This piece takes the push from a screw-driven slider up to the carriage it moves: 400 N in normal running, 3 kN at the motor's peak. The two run on separate guides, so it must push along X without play that matters, yet let the slider shift 1 mm in or out and 1.5 mm up or down.

Datum: the middle of the slider's upright front face.

- Two keys, 8 mm wide and 114 mm tall, stand 11 mm proud at X −17 and +56, centred in height.
- Eight shoulder screws, 6 mm in diameter with 12 mm under the head, stand at X −71, −38, 1 and 34, 45 mm above and below.
- The carriage's bar lies 95 mm above. Four M5 screws come down through it at X ±22 and ±66, reaching 14.5 mm below its underside, and two 4 mm pins at X ±44 reach 10 mm. All are 6 mm in front of the slider's face.

Make 25 a year.

I mill it from 6061-T6, 10 mm thick. With 12 mm under the screw heads that leaves 2 mm, the 1 mm float each way. The keys' 11 mm reach through it.

The key slots are 8.1 mm wide, so only 0.1 mm is lost when the travel reverses. They are 125 mm long with round ends; their straight part is 117 mm, which gives the square-ended keys 1.5 mm up and down. The screw holes are 9 mm on 6 mm shoulders, again 1.5 mm, so the screws retain the plate but never push it.

The outline is 164 × 163 mm and its top edge meets the bar. That edge has four M5 threads and two pin holes. At 3 kN the push acts 95 mm below the bar, 285 N m, which loads the outer screws, 132 mm apart, with about 2.2 kN. Across the plate's full width at the bar that is only 7 MPa. The weak spot is the 22 mm strip outside the key at X +56. With half the push, 1.5 kN at 62.5 mm below the slot's upper end, and no help from the bridge under the slot, it bends with 94 N m and sees about 117 MPa, half of the alloy's 240 MPa yield.

The part in FreeCAD (millimetres):

```python
"""Drive plate. The origin is on the drive screw's axis, 65 mm behind the middle of the slider's front face, which looks toward -Y; Z is up."""

import FreeCAD as App
import Part
from FreeCAD import Vector

UP = Vector(0, 0, 1)
NEAR = Vector(0, -1, 0)
PITCH = {3: 0.5, 4: 0.7, 5: 0.8, 6: 1, 8: 1.25, 10: 1.5, 12: 1.75}  # ISO metric coarse
WASHER_T = 1


def pair(half, middle=0):
    return (middle - half, middle + half)


def seats(way, xs, y, zs):
    """Places of fasteners on a grid; way is the side on which their heads lie."""
    return [(Vector(x, y, z), way) for x in xs for z in zs]


STAND_TOP = 420
PAD_T = 6
BEAM = 180
BEAM_Z = STAND_TOP + PAD_T + BEAM / 2
SEAT_T = 4
RAIL_Z = BEAM_Z + BEAM / 2 + SEAT_T
BLOCK_H = 30
BASE_T = 10
BASE_GRIP = 4.5  # under the heads in the counterbores
BASE_Z = RAIL_Z + BLOCK_H
AXIS_Z = 525
SLIDER_L = 164
SLIDER_Y = (-65, -49)
KEY_X = (-17, 56)
KEY_W = 8
KEY_L = 114
FLOAT_Y, FLOAT_Z, KEY_PLAY, SHOULDER_SCREW_D = 1, 1.5, 0.1, 6
DRIVE_PLATE_T = 10
DRIVE_PLATE_LOW = -68
BAR_T = 20
DRIVE_PLATE_Y = (SLIDER_Y[0] - FLOAT_Y - DRIVE_PLATE_T, SLIDER_Y[0] - FLOAT_Y)
DRIVE_PLATE_TOP = BASE_Z - BAR_T - AXIS_Z

DRIVE_PLATE_SCREWS = seats(NEAR, (-71, -38, 1, 34), DRIVE_PLATE_Y[0] - FLOAT_Y, pair(45))
BAR_SCREWS = seats(UP, (-66, -22, 22, 66), sum(DRIVE_PLATE_Y) / 2, [BASE_Z + BASE_GRIP + WASHER_T - AXIS_Z])
BAR_PIN_D, BAR_PIN_L = 4, 40  # drilled through carriage, bar and plate once these are set
BAR_PINS = seats(UP, pair(44), sum(DRIVE_PLATE_Y) / 2, [BASE_Z + BASE_T - BAR_PIN_L - AXIS_Z])


def drill(shape, places, d, below, above=0):
    """Holes on the axes of fasteners, from above their seats to below them."""
    return shape.cut([Part.makeCylinder(d / 2, above + below, p + way * above, way * -1) for p, way in places])


def tap(shape, places, m, length):
    """Blind threads for screws of that length: two pitches deeper than the tip, and drilled three more."""
    shape = drill(shape, places, m, length + 2 * PITCH[m])
    return drill(shape, places, m - PITCH[m], length + 5 * PITCH[m])


def slot(x, length, width):
    """Upright slot through the plate, centred at x."""
    y = DRIVE_PLATE_Y[0]
    r = width / 2
    h = length / 2 - r
    a, b = Vector(x + r, y, -h), Vector(x + r, y, h)
    c, d = Vector(x - r, y, h), Vector(x - r, y, -h)
    wire = Part.Wire([
        Part.LineSegment(a, b).toShape(),
        Part.Arc(b, Vector(x, y, h + r), c).toShape(),
        Part.LineSegment(c, d).toShape(),
        Part.Arc(d, Vector(x, y, -h - r), a).toShape(),
    ])
    return Part.Face(wire).extrude(Vector(0, DRIVE_PLATE_T, 0))


plate = Part.makeBox(SLIDER_L, DRIVE_PLATE_T, DRIVE_PLATE_TOP - DRIVE_PLATE_LOW,
                     Vector(-SLIDER_L / 2, DRIVE_PLATE_Y[0], DRIVE_PLATE_LOW))
corners = [e for e in plate.Edges if abs(e.BoundBox.YLength - DRIVE_PLATE_T) < 0.01]
plate = plate.makeFillet(2, corners)
plate = plate.cut([slot(x, KEY_L + KEY_W + 2 * FLOAT_Z, KEY_W + KEY_PLAY) for x in KEY_X])
plate = drill(plate, DRIVE_PLATE_SCREWS, SHOULDER_SCREW_D + 2 * FLOAT_Z, DRIVE_PLATE_T + FLOAT_Y)
plate = tap(plate, BAR_SCREWS, 5, 40)
plate = drill(plate, BAR_PINS, BAR_PIN_D, 2, BAR_PIN_L)

result = plate
Part.show(result)
```
